One sliding part turns the piston's 8.7 mm stroke into the travel of three gripper jaws, outward as it moves forward. Depths are from the gripper's front face, angles from jaw 1.

- Jaws at 0, 120 and 240°: each has a T-slot at 30° to the axis, 2.64 mm thick, 8.1 wide, with a 4 mm mouth between 2.8 mm lips on the axis side. Jaws closed, the slot's outer wall is 11.57 from the axis at 10.7 deep, and farther out below.
- Guides: lands 4 mm wide, 6.5 from the axis, at 60, 180 and 300°; an 8 mm bush from 17.5 to 20.5, then a rod seal.
- Room: cover down to 1.5, pocket floor at 17.5, arm pockets 8 wide reaching 14.5 out.
- Piston: 8 mm seat, its floor at 26.5 when forward; an O-ring in the seat seals on the rod, 0.9 to 2.3 in front of the floor; an M4 screw reaches 10.5 past the floor.
- Force: 458 N forward, 418 N back.
- Yearly: 1,000.

The ribs and rod slide under load in both directions, so the part is 16MnCr5, turned in one piece with its rod, milled, case hardened and ground.

The head is 6.4 mm high and 26 mm across. It runs from 2 mm deep when forward to 17.1 mm when back, clear of cover and pocket floor. Each arm is a slanted rib, 2.6 mm thick and 7.7 mm wide, on a 3.4 mm web. The outer face pushes the jaw out and the undersides pull it in.

Ground flats 6.465 mm from the axis run on the lands and stop the wedge turning.

The rod is 7.97 mm, for 0.03 mm of play in the bush, and 18.1 mm long to reach the piston's seat. A relief behind the head gives the grinding wheel room. The first 4 mm of the screw hole has no thread, so the screw can stretch and keep its clamp.

The model, in FreeCAD:

```python
"""Wedge hook. Z points forward from the head's front face, which lies 2 mm deep in the gripper when forward; X points to jaw 1."""

import math
import FreeCAD as App
import Part
from FreeCAD import Vector

body_d = 45
housing_l = 19
lead_in = 0.3
jaw_angles = (0, 120, 240)
pitch = {2: 0.4, 3: 0.5, 4: 0.7, 5: 0.8}  # ISO metric coarse
guide_play = 0.07  # twice the gap at each land, before the housing's hard anodising takes up 0.03
land_at = 6.5  # from the axis
cover_t = 1.5
spigot_l = 4.3
rod_hole_d = 8  # the bush is sized as it is pressed in
rod_play = 0.03
rod_d = rod_hole_d - rod_play
rod_seat_depth = 3.2
piston_screw_d = 4  # ISO 7380, tightened to 2.2 N m
piston_hole_d = 4.5
ramp_angle = 30
ramp_at = 10
rib_t = 2.6
rib_w = 7.7
web_w = 3.4
undercut_w = 3
wedge_d = 26
wedge_h = 6.4
wedge_flat = land_at - guide_play / 2  # ground; runs on the housing's lands
wedge_valley = 4.2
wedge_gap = 0.5  # to the cover, jaws open
rod_l = housing_l + spigot_l + rod_seat_depth - cover_t - wedge_gap - wedge_h
rod_relief_d, rod_relief_w = 7.5, 1
rod_lead_l, rod_lead_h = 0.8, 0.3
rod_free_depth = 4  # without thread, so that the screw has length to stretch
rod_thread_depth = 11.6
rod_drill_depth = 13
X, Z = Vector(1, 0, 0), Vector(0, 0, 1)


def polar(radius, angle):
    return radius * math.cos(math.radians(angle)), radius * math.sin(math.radians(angle))


def ramp_plane(angle, at):
    """Parallel to the ramp of the arm at that angle; its X runs across the ramp and its Y up it."""
    rotation = App.Rotation(Z, angle + 90) * App.Rotation(X, 90 - ramp_angle)
    return App.Placement(rotation.multVec(Vector(0, 0, at)), rotation)


def drilled(d, depth, point=140):
    """A blind hole down from the origin, with the drill's point."""
    tip = d / 2 / math.tan(math.radians(point / 2))
    hole = Part.makeCylinder(d / 2, depth, Vector(0, 0, -depth))
    return hole.fuse(Part.makeCone(0, d / 2, tip, Vector(0, 0, -depth - tip)))


rod_r, end = rod_d / 2, -wedge_h - rod_l

# Three arms, with a guiding flat in each valley and a lead-in all round their rear edge
corners = [Vector(*polar(2 * wedge_flat, angle), -wedge_h) for angle in jaw_angles]
core = Part.Face(Part.makePolygon(corners + corners[:1])).extrude(Vector(0, 0, wedge_h))
arm = Part.makeBox(wedge_d, rib_w, wedge_h, Vector(0, -rib_w / 2, -wedge_h))
wedge = core.multiFuse([arm.rotated(Vector(), Z, angle) for angle in jaw_angles]).removeSplitter()
valleys = [e for e in wedge.Edges
           if e.BoundBox.ZLength > wedge_h / 2 and math.hypot(e.CenterOfMass.x, e.CenterOfMass.y) < wedge_d / 2]
wedge = wedge.makeFillet(wedge_valley, valleys)
# The cylinder's seam lies in a valley, clear of the arms
rim = Part.makeCylinder(wedge_d / 2, wedge_h, Vector(0, 0, -wedge_h)).rotated(Vector(), Z, 180)
wedge = wedge.common(rim).removeSplitter()
wedge = wedge.makeChamfer(lead_in, [e for e in wedge.Edges if e.CenterOfMass.z < -wedge_h + 0.01])

# Each arm is a slanted rib on a web: its face opens the jaw and its undersides close it
cutters = [Part.makeBox(wedge_d, wedge_d, 6, Vector(-wedge_d / 2, -wedge_d / 2, 0))]
for x in (web_w / 2, -web_w / 2 - rib_w):
    cutters.append(Part.makeBox(rib_w, body_d, undercut_w, Vector(x, -body_d / 2, -rib_t - undercut_w)))
for angle in jaw_angles:
    matrix = ramp_plane(angle, ramp_at).toMatrix()
    for cutter in cutters:
        wedge = wedge.cut(cutter.transformed(matrix))

# Rod, with a relief for grinding and a lead-in for its seals
wedge = wedge.multiFuse([
    Part.makeCone(rod_r - rod_lead_h, rod_r, rod_lead_l, Vector(0, 0, end)),
    Part.makeCylinder(rod_r, rod_l - rod_lead_l - rod_relief_w, Vector(0, 0, end + rod_lead_l)),
    Part.makeCylinder(rod_relief_d / 2, rod_relief_w, Vector(0, 0, -wedge_h - rod_relief_w)),
]).removeSplitter()
for hole in (drilled(piston_hole_d, rod_free_depth),
             Part.makeCylinder(piston_screw_d / 2, rod_thread_depth, Vector(0, 0, -rod_thread_depth)),
             drilled(piston_screw_d - pitch[piston_screw_d], rod_drill_depth)):
    wedge = wedge.cut(hole.rotated(Vector(), X, 180).translated(Vector(0, 0, end)))

result = wedge.removeSplitter()
Part.show(result)
```
